This shaft joins a flat motor's rotor to the first sun gear of a robot joint. Each arm has three, so 3,000 a year. It turns at up to 5,400 rpm and passes 0.25 N m at peak.

Datum: the motor mount's ledge, z toward the gears. Two 685 bearings, 5 × 11 × 5 mm, fill z = -13 to -3. The rotor's hub has an 8 mm bore and lies between z = -16.5 and -13.5. The sun gear seats at z = 2. Its shank is 7 mm long: a 3 mm hexagon for the first 5 mm, then a 3 mm round end.

An angle sensor on the axis, beyond the rotor, reads a disc magnet 6 mm across and 2.5 mm thick, whose outer face must be at z = -18. Nothing near the magnet may draw off its field. The rotor must run true to the bearings, with only a small gap to the stator.

The magnet decides the material: 303 stainless is close to non-magnetic, and it also turns freely. The shaft is 20 mm long. Journal, rotor seat and the sun's hole are turned in one chucking, so rotor and gear run true to the bearings.

The journal is 5.006 mm, a light press in both bearings. A 0.5 mm step, 6.4 mm across, meets only the inner ring. The rotor seat is 8.03 mm, pressed into the hub as far as a 10 mm collar. The collar also holds the magnet, in a pocket 6.05 mm across and 2.5 mm deep.

At the other end a 3 mm hole, 8.5 mm deep, centres the sun's round end, and a broached hexagon, 5.5 mm deep, drives it. At the hexagon's corners 0.74 mm of wall remains. As a tube of 5.0 by 3.5 mm it sees 250 × 2.5 / 46.6 = 13 MPa at peak torque, so the thin wall is no concern.

CAD program (CadQuery, mm):

```python
"""Large rotor shaft."""

import math
import cadquery as cq

lead = 0.3
bond = 0.05

stack_h = 10
running_gap = 0.5
disc_t, bulkhead_t = 2, 2
coil_h = 1.5
stack_lift = 2
bell_t = 1.5
rotor_bearing = (5, 11, 5, 6.9)
hub_d, hub_h, collar_d, magnet = 8, 3, 10, (6, 2.5)  # rotor shaft
sun_shank, sun_hex = (3, 7), 5  # the sun's shank: size and length, and how much of it is hexagonal

post_h = stack_lift + stack_h + 1
hub_z = -post_h - running_gap
motor_room = stack_lift + stack_h + coil_h + bell_t + 2 * running_gap
magnet_z = -motor_room - bulkhead_t


def eased(*profile):
    """A profile whose corners (radius, z, chamfer) are broken."""
    out = []
    for before, (r, z, *edge), after in zip(profile[-1:] + profile, profile, profile[1:] + profile):
        for other in (before, after) if edge else ():
            share = edge[0] / math.dist((r, z), other[:2])
            out.append((r + (other[0] - r) * share, z + (other[1] - z) * share))
        out += [] if edge else [(r, z)]
    return out


journal_d, rotor_seat_d = rotor_bearing[0] + 0.006, hub_d + 0.03  # k6 in the bearings, and pressed into the rotor

journal, hub_r, pocket_r, hole_z = journal_d / 2, rotor_seat_d / 2, (magnet[0] + bond) / 2, disc_t - sun_shank[1] - 1.5
profile = eased((0, magnet_z + magnet[1]), (pocket_r, magnet_z + magnet[1]), (pocket_r, magnet_z),
                (collar_d / 2, magnet_z, lead), (collar_d / 2, hub_z - hub_h), (hub_r, hub_z - hub_h), (hub_r, hub_z, lead),
                (journal + 0.7, hub_z), (journal + 0.7, -post_h), (journal, -post_h), (journal, disc_t, lead),
                (sun_shank[0] / 2, disc_t, lead), (sun_shank[0] / 2, hole_z), (0, hole_z))
shaft = cq.Workplane("XZ").polyline(profile).close().revolve(360, (0, 0, 0), (0, 1, 0))

# the hexagon drives the sun
hexagon = (
    cq.Workplane("XY", origin=(0, 0, disc_t))
    .polygon(6, sun_shank[0] + bond, circumscribed=True)
    .extrude(-sun_hex - 0.5)
    .rotate((0, 0, 0), (0, 0, 1), 30)
)

result = shaft.cut(hexagon)
```
